- Air piston that drives a gripper finger and meshes with a synchronising pinion. Datum: its centre, axis X, +Y toward the pinion.
- Bore 8 mm; stroke ±2 between end stops 26 apart
- The bore is broken open within 4.6 of its middle and beyond 11.2; seals stay between
- Pinion: 20 teeth, module 0.5, 20°, axis at Y 7.9, face from Z −1.2 to 1.9
- Drive lug from above at X 0: 1.5 thick, Y −0.2 to 2, tip at Z 2.2
- Two U-cup seals 8 × 5 × 1.4; two split guide rings, bore 6.3, width 1.2
- Magnet 3 × 2 mm, read by a switch at Y −6.5, Z −2.9
- Thrust 35 N at 0.7 MPa, up to 70 N at the lug; 120 cycles a minute
- Pushed in from one end, teeth facing the pinion
- 10,000 a year

A magnetic steel would draw the field away from the switch, so this is austenitic 303. It is soft, so after turning, milling and tooth cutting it is hard chromed all over.

Stops 26 mm apart less 4 mm of stroke give a length of 22. The 7.6 mm diameter stays 0.2 mm off the bore, and the rings do the guiding. Seals sit at ±7.3 mm: at full stroke the inner one is still 4.6 mm from the bore's middle. The rings go outside them at ±9.25, for the longest base.

The lug's slot is 1.85 mm deep. Its floor at Z 1.95 lies just above the pinion's face, so it takes no tooth width that the pinion uses. It is cut 1.56 mm wide and chromes down to 1.54.

Eight tooth gaps let the mesh run on past both ends. The magnet's pocket opens toward the switch. A slot in one end takes a blade that holds the teeth the right way during fitting.

The model, in CadQuery:

```python
"""Rack piston. Along X, with its teeth toward +Y, the lug's slot on top and the magnet's pocket toward the switch; -X goes in first."""

import math
import cadquery as cq

TRAVEL = 4  # of each finger
LEAD_IN = 0.3
BORE_Y = 7.9
LUG_T = 1.5
LUG_SHUT_X = -2
LUG_PLAY = 0.06  # 0.04 once the rack is plated
MODULE, PINION_TEETH, PRESSURE_ANGLE, RACK_GAPS = 0.5, 20, 20, 8  # the mesh runs on freely while a damper gives
RACK_L, RACK_D, RACK_CHAMFER, RACK_FLAT_L = 22, 7.6, 0.6, 12.2
DRIVER_SLOT_W, DRIVER_SLOT_DEPTH = 1, 0.5  # a blade pushes the rack in, its teeth toward the pinion
SEAL_X, SEAL_ROOT_D, SEAL_GROOVE_W = 7.3, 5, 1.6
WEAR_X = 9.25
WEAR_BORE = 6.3
WEAR_GROOVE_W = 1.3
SLOT_DEPTH = 1.85
MAGNET_X = -3
MAGNET_POCKET_L, MAGNET_POCKET_W, MAGNET_DEPTH = 4.6, 2.1, 3.2
PITCH_R = MODULE * PINION_TEETH / 2
RACK_PITCH, RACK_PITCH_Y = math.pi * MODULE, BORE_Y - PITCH_R
RACK_X = -TRAVEL / 2
SLOT_X = LUG_SHUT_X - RACK_X

lean = math.tan(math.radians(PRESSURE_ANGLE))
tip_y, root_y = RACK_PITCH_Y + MODULE, RACK_PITCH_Y - 1.25 * MODULE

rack = (
    cq.Workplane("YZ")
    .circle(RACK_D / 2)
    .extrude(RACK_L / 2, both=True)
    .faces("<X or >X")
    .edges()
    .chamfer(RACK_CHAMFER)
)
for x, root_d, width in ((SEAL_X, SEAL_ROOT_D, SEAL_GROOVE_W), (WEAR_X, WEAR_BORE, WEAR_GROOVE_W)):
    for groove_x in (x, -x):
        groove = (
            cq.Workplane("YZ", origin=(groove_x - width / 2, 0, 0))
            .circle(RACK_D)
            .circle(root_d / 2)
            .extrude(width)
        )
        rack = rack.cut(groove)

at_tip, at_root = RACK_PITCH / 4 + MODULE * lean, RACK_PITCH / 4 - 1.25 * MODULE * lean
teeth = [(-RACK_FLAT_L / 2, tip_y + RACK_D), (-RACK_FLAT_L / 2, tip_y)]
for i in range(RACK_GAPS):
    x = (i - (RACK_GAPS - 1) / 2) * RACK_PITCH
    teeth += [(x - at_tip, tip_y), (x - at_root, root_y), (x + at_root, root_y), (x + at_tip, tip_y)]
teeth += [(RACK_FLAT_L / 2, tip_y), (RACK_FLAT_L / 2, tip_y + RACK_D)]
rack = rack.cut(cq.Workplane("XY").polyline(teeth).close().extrude(RACK_D, both=True))

lug_slot = cq.Workplane("XZ", origin=(SLOT_X, 0, RACK_D / 2))
driver_slot = cq.Workplane("XZ", origin=(RACK_L / 2, 0, 0))
magnet_pocket = cq.Workplane("XZ", origin=(MAGNET_X, -RACK_D / 2, 0))
rack = (
    rack.cut(lug_slot.rect(LUG_T + LUG_PLAY, 2 * SLOT_DEPTH).extrude(RACK_D, both=True))
    .cut(lug_slot.polygon(4, LUG_T + LUG_PLAY + 2 * LEAD_IN).extrude(RACK_D, both=True))
    .cut(driver_slot.rect(2 * DRIVER_SLOT_DEPTH, DRIVER_SLOT_W).extrude(RACK_D, both=True))
    .cut(magnet_pocket.slot2D(MAGNET_POCKET_L, MAGNET_POCKET_W, 90).extrude(-MAGNET_DEPTH))
)

result = rack
```
